Please design the rear cover of the android's hips. x counts from the body's middle, y backward, z from the floor.

The outside follows the sculpted torso: 224 wide with its back at y 99 at z 1130, and 316 wide with its back at y 138 at z 1000. It meets the front cover in the plane y = 50 and the back cover at z = 1130. Below, it ends on the hip line, which runs in x and z from (0, 916) over (15, 916), (37, 957), (57, 996), (75, 1003), (90, 992), (102, 1003), (113, 1028), (133, 1029) and (150, 1008) toward (180, 985). The thighs begin 3 mm under that line.

Two 30 mm leg tubes rise at x ±60, y 45, into a hip block that fills x ±82 from z 1012 to 1047 and reaches back to y 66, its bolt heads to y 72. An upright plate with its rear face at y 54 offers M4 threads at x ±56, z 1072 and 1112. The cover carries no load beyond visitors leaning on it. It should come off from behind. 60 a year.

A free-form surface at sixty a year points to printing, so this is sintered PA12, sanded and painted. It needs no draft, and the fixings grow out of the wall.

The wall is 3 mm. The top stays open, where the back cover continues. The underside is closed by a 3 mm floor along the hip line, because a visitor can see in above the thighs, and the floor also stiffens the lower edge.

Four posts, 13 in diameter, reach from the outer wall forward to the plate at y 54. Each is a well: an 8.6 hole lets an M4 button head and its key in from behind, down to a 3 mm floor with a 4.5 hole. The screws clamp only that floor, so they don't pull on the visible skin.

Notches 31 wide at the seam clear the leg tubes by 1 mm, and let the shell draw straight off backward.

The part in CadQuery (millimetres):

```python
"""Seat shell."""

import math
import cadquery as cq

Z = cq.Vector(0, 0, 1)
SOLE = 80  # top of the pedestal
CROWN = SOLE + 1650
LEG_X, LEG_Y = 60, 45  # the leg tubes
SHOULDER_Y = 30
TORSO_ROWS = [(900, -158, 158, -16, 104, 3.2), (935, -160, 160, -34, 126, 3.3), (965, -160, 160, -46, 136, 3.3), (1000, -158, 158, -55, 138, 3.2),
              (1047, -146, 146, -60, 126, 2.9), (1074, -133, 133, -61, 116, 2.7), (1102, -121, 121, -61, 106, 2.6), (1130, -112, 112, -59, 99, 2.6),
              (1160, -110, 110, -58, 96, 2.6), (1210, -115, 115, -63, 99, 2.6), (1263, -125, 125, -68, 110, 2.7), (1315, -132, 132, -70, 118, 2.8),
              (1367, -128, 128, -64, 120, 2.9), (1393, -121, 121, -59, 117, 3), (1418, -112, 112, -52, 112, 3.2), (1444, -108, 108, -39, 102, 3.4),
              (1460, -107, 107, -23, 90, 3.5), (1470, -103, 103, -2, 72, 3.5)]
BODY_WALL = 3


def smooth(rows):
    """A curve through rows that never overshoots them: gives the other columns for a value of the first."""
    keys = [r[0] for r in rows]
    rates = [[(v - u) / (b[0] - a[0]) for u, v in zip(a[1:], b[1:])] for a, b in zip(rows, rows[1:])]
    slopes = [rates[0], *([2 * p * q / (p + q) if p * q > 0 else 0 for p, q in zip(a, b)] for a, b in zip(rates, rates[1:])), rates[-1]]

    def at(key):
        k = min(max(sum(start <= key for start in keys) - 1, 0), len(rows) - 2)
        h = keys[k + 1] - keys[k]
        t = (key - keys[k]) / h
        if not 0 <= t <= 1:
            end = k + (t > 1)
            return [a + p * (key - keys[end]) for a, p in zip(rows[end][1:], slopes[end])]
        return [(1 + 2 * t) * (1 - t) ** 2 * a + t * (1 - t) ** 2 * h * p + t * t * (3 - 2 * t) * b + t * t * (t - 1) * h * q
                for a, b, p, q in zip(rows[k][1:], rows[k + 1][1:], slopes[k], slopes[k + 1])]
    return at


def mound(x, z, x0, z0, wide, below, above=None):
    """1 at (x0, z0), fading over these widths."""
    return math.exp(-((x - x0) / wide) ** 2 - ((z - z0) / (above if above and z > z0 else below)) ** 2)


def torso_relief(x, z):
    breast = 40 * mound(abs(x), z, 64, 1314, 50, 30, 58) + 40 * mound(abs(x), z, -64, 1314, 50, 30, 58)
    belly = 9 * mound(x, z, 0, 1050 + x * x / 130, 75, 16, 50)
    groin = -7 * mound(abs(x), z, 20 + (z - 925) * 0.42, 985, 16, 70)
    return breast + belly + groin + 5 * mound(abs(x), z, 95, 1030, 30, 40)


torso_at = smooth(TORSO_ROWS)


def point(z, turn):
    x0, x1, y0, y1, n = torso_at(z)
    c, s = math.cos(turn), math.sin(turn)
    r = (abs(c) ** n + abs(s) ** n) ** (-1 / n)
    x, y = (x0 + x1) / 2 + (x1 - x0) / 2 * r * c, (y0 + y1) / 2 + (y1 - y0) / 2 * r * s
    if s < 0:
        y -= torso_relief(x, z) * (1 - (1 + r * s) ** 4)
    return x, y


def sunk(z, turn, depth):
    """The point that lies this deep under the surface, at the same height."""
    x, y = point(z, turn)
    if not depth:
        return cq.Vector(x, y, z)
    (xa, ya), (xb, yb), (xc, yc), (xd, yd) = point(z, turn - 0.02), point(z, turn + 0.02), point(z - 2, turn), point(z + 2, turn)
    length = math.hypot(xb - xa, yb - ya)
    nx, ny = (yb - ya) / length, (xa - xb) / length
    depth *= min(math.hypot(1, ((xd - xc) * nx + (yd - yc) * ny) / 4), 2.5)
    return cq.Vector(x - nx * depth, y - ny * depth, z)


def section(z, depth):
    edges = []
    for start, count in ((math.pi, 28), (0, 12)):
        turns = [start + math.pi * k / count for k in range(count + 1)]
        ways = [(sunk(z, t + 0.05, depth) - sunk(z, t - 0.05, depth)) * (10 * math.pi / count) for t in (turns[0], turns[-1])]
        edges.append(cq.Edge.makeSpline([sunk(z, t, depth) for t in turns], tangents=ways,
                                        parameters=[float(k) for k in range(count + 1)], scale=False))
    return cq.Wire.assembleEdges(edges)


def torso(depth, low, high, step=10):
    """The body from low to high, lofted through evenly spaced sections; with a depth, the room inside such a wall."""
    fine = [low + (high - low) * k / 400 for k in range(401)]
    run = [0]
    for a, b in zip(fine, fine[1:]):
        run.append(run[-1] + math.hypot(b - a, 0.7 * max(abs(v - u) for u, v in zip(torso_at(a)[:4], torso_at(b)[:4]))))
    count, height = max(round(run[-1] / step), 5), smooth(list(zip(run, fine)))
    levels = [low, *(height(run[-1] * k / count)[0] for k in range(1, count)), high]
    return cq.Workplane(obj=cq.Solid.makeLoft([section(z, depth) for z in levels]))


def beside(path, by):
    """The path moved to its left."""
    lefts = [Z.cross(cq.Vector(*b) - cq.Vector(*a)).normalized() for a, b in zip(path, path[1:])]
    moves = [(a + b) * (by / (1 + a.dot(b))) for a, b in zip([lefts[0], *lefts], [*lefts, lefts[-1]])]
    return [(x + m.x, y + m.y) for (x, y), m in zip(path, moves)]


CLEAR = {2: 2.4, 3: 3.4, 4: 4.5, 5: 5.5, 6: 6.6, 8: 9}
HIP_Z = 1012
SPINE = 40
SEAM_Y = SHOULDER_Y + SPINE / 2  # the spine's back, where the front and back shells part
TRAY_T = 4
SEAT_WELLS = [(56, 1072), (56, 1112), (-56, 1072), (-56, 1112)]
WAIST_Z = 1130
HIP_LINE = [(15, 916), (37, 957), (57, 996), (75, 1003), (90, 992), (102, 1003), (113, 1028), (133, 1029), (150, 1008), (180, 985)]
WELL_FLOOR = SEAM_Y + TRAY_T + 3


def hip_side(by):
    """All that lies above the hip line, moved up by this much."""
    line = beside([(-x, z) for x, z in HIP_LINE[::-1]] + HIP_LINE, by)
    return (
        cq.Workplane("XZ")
        .polyline([*line, (line[-1][0], CROWN), (line[0][0], CROWN)])
        .close()
        .extrude(200, both=True)
        .edges("|Y")
        .filter(lambda e: abs(e.Center().x) < 170)
        .fillet(4)
    )


def rods(y, d, length):
    """Cylinders at the seat's wells, from y backward."""
    return cq.Workplane("XZ", origin=(0, y, 0)).pushPoints(SEAT_WELLS).circle(d / 2).extrude(-length)


def make_seat_shell():
    """The seat: the torso under the waist, closed along the hip line."""
    low = TORSO_ROWS[0][0]
    room = torso(BODY_WALL, low, WAIST_Z + 1).intersect(hip_side(BODY_WALL)).cut(rods(SEAM_Y + TRAY_T, 13, 120))
    back = cq.Workplane("XY").box(400, 200, CROWN, centered=(True, False, False)).translate((0, SEAM_Y, 0))
    legs = (
        cq.Workplane("XY", origin=(0, 0, low))
        .pushPoints([(LEG_X, LEG_Y), (-LEG_X, LEG_Y)])
        .rect(32, 32)
        .extrude(HIP_Z - low)
        .edges("|Z")
        .fillet(15)
    )
    return (
        torso(0, low, WAIST_Z)
        .intersect(hip_side(0))
        .cut(room)
        .intersect(back)
        .cut(legs)
        .cut(rods(WELL_FLOOR, 8.6, 120))
        .cut(rods(SEAM_Y, CLEAR[4], 10))
    )


result = make_seat_shell()
```
